Housing for a turntable's power electronics, inside a radio measuring chamber: it must keep electrical noise in.

Contents, length × width × height with fixing holes: supply 220 × 62 × 31, M4 at (±22, ±104) on one diagonal; driver 118 × 75 × 34, M4 110 apart; filter 70 × 45 × 29, M4 60 apart; board 100 × 70, M3 at 90 × 60; one M4 earth point. One end is the panel: seven M12 round fittings up to 26 deep and two 6.35 mm fibre couplers.

From the floor's centre, panel toward -y, the carrier's M4 studs stand at (25, 145), (-95, 145), (-95, -70) and (-10, -115). A separate lid overlaps the walls by 1 mm of gap, filled by a conductive gasket, with M3 screws in both long sides at y = ±120, 55 up.

Castors leave 280 mm of width; moving parts pass 69 mm above the carrier. 25 a year.

Height rules here. The lid must stay under 69 mm, so the units lie side by side on the floor and the walls are 62 mm high. A plan of 220 × 320 mm holds them and passes between the castors.

The tray is one 1.5 mm aluminium blank, laser-cut, with four walls folded up. Folding leaves slits only at the corners, and short strips of copper tape shut those. The metal stays bare, since paint or anodising would break the contact at tape, gasket and carrier.

Seven 4 mm holes take pressed-in studs for the units and the earth; four of 4.2 mm take the board's standoffs. Nothing then needs a nut under the floor. Four 4.5 mm holes drop over the carrier's studs. The side walls have 4.2 mm holes for M3 clinch nuts, because 1.5 mm sheet is too thin for a good thread.

All nine panel holes are in one short wall: 12.3 mm for round fittings and 6.6 mm for fibres, so every plug is reached from one side.

CAD program (build123d, mm):

```python
"""Table box."""

from build123d import *

ON_EDGE = (Align.CENTER, Align.MIN)
TO_REAR = (-90, 0, 0)


def mirrored(*points):
    return [(side * x, y) for x, y in points for side in (1, -1)]


def corners(x, y):
    return mirrored((x, y), (x, -y))


CLEAR = {3: 3.4, 4: 4.5, 5: 5.5, 6: 6.6, 8: 9}
PILOT_PLAY = 0.3
BASE_T = 22
SHAFT_WAY_D = 24
BOX_T = 1.5
BOX_BEND = 1.5
LID_SCREW_DROP = 10
FITTING_D = 12
STUD_D = 4
STANDOFF_D = 4.2
CLINCH_D = 4.2
BOARD_HOLES = corners(30, 45)
UNITS = dict(
    servo_supply=((62, 220), (62, 176, 31), (8, 10), [(22, 104), (-22, -104)]),
    stepper_supply=((55, 194), (55, 150, 26), (8, 10), [(20, 91), (-20, -91)]),
    driver=((75, 118), (50, 96, 34), (12, 20), [(0, 55), (0, -55)]),
    filter=((45, 70), (45, 42, 29), (8, 8), [(0, 30), (0, -30)]),
)
SLED_AT = Location((-372, 0, BASE_T), (0, 0, -90))
TABLE_BOX = dict(
    size=(220, 320, 62), place=SLED_AT * Pos(0, 0, BOX_T), units=dict(supply="servo_supply", driver="driver", filter="filter"),
    inlet=(88, 27), switch=(64, 27), fuse=(42, 27), fibres=[(5, 27), (22, 27)], sockets=[(-64, 27), (-88, 27), (-40, 27), (-16, 27)],
    supply=(75, 45, 0), driver=(-68, 45, 0), filter=(68, -90, -90), board=(7, -10, 0), earth=(96, -126),
    screws=[(25, 145), (-95, 145), (-95, -70), (-10, -115)], screw_d=4.5,
)


def spots(place, points):
    """Where points of a placed part lie, seen from above."""
    return [tuple((place * Pos(*p)).position)[:2] for p in points]


def flat(x, y, turn, z=0):
    return Location((x, y, z), (0, 0, turn))


def channel(width, height, t, bend):
    """The section of a folded U that stands on y = 0."""
    with BuildSketch() as section:
        Rectangle(width, height, align=ON_EDGE)
        fillet(section.vertices().group_by(Axis.Y)[0], bend + t)
        with Locations((0, t)):
            RectangleRounded(width - 2 * t, 2 * height, bend, align=ON_EDGE, mode=Mode.SUBTRACT)
    return section.sketch


def folded_tray(width, length, height):
    """A floor with four walls folded up from it."""
    extrude(Plane.XZ * channel(width, height, BOX_T, BOX_BEND), amount=length / 2 - BOX_T - BOX_BEND, both=True)
    extrude(Plane.YZ * channel(length, height, BOX_T, BOX_BEND), amount=width / 2 - BOX_T - BOX_BEND, both=True)


def studs(box):
    return [p for role, name in box["units"].items() for p in spots(flat(*box[role]), UNITS[name][3])] + [box["earth"]]


def standoffs(box):
    return spots(flat(*box["board"]), BOARD_HOLES)


def fittings(box):
    return [box["inlet"], box["switch"], box["fuse"], *box["sockets"]]


def lid_top(box):
    return box["size"][2] + BOX_BEND + BOX_T


def lid_screws(box):
    """Along the side walls: y and z."""
    return mirrored((box["size"][1] / 2 - 40, lid_top(box) - LID_SCREW_DROP))


box = TABLE_BOX
floor_screws = TABLE_BOX["screws"]
rear_holes = ()

width, length, height = box["size"]
with BuildPart() as tray:
    folded_tray(width, length, height)
    for d, points in ((STUD_D, studs(box)), (STANDOFF_D, standoffs(box)), (box["screw_d"], floor_screws)):
        with Locations(*points):
            Hole(d / 2, BOX_T)
    with BuildSketch(Plane.XZ.offset(length / 2)):
        with Locations(*fittings(box)):
            Circle((FITTING_D + PILOT_PLAY) / 2)
        with Locations(*box["fibres"]):
            Circle(CLEAR[6] / 2)
    extrude(amount=-BOX_T, mode=Mode.SUBTRACT)
    with BuildSketch(Plane.YZ):
        with Locations(*lid_screws(box)):
            Circle(CLINCH_D / 2)
    extrude(amount=width, both=True, mode=Mode.SUBTRACT)
    for x, z in rear_holes:
        with Locations(Location((x, length / 2, z), TO_REAR)):
            Hole(SHAFT_WAY_D / 2, BOX_T)

result = tray.part
```
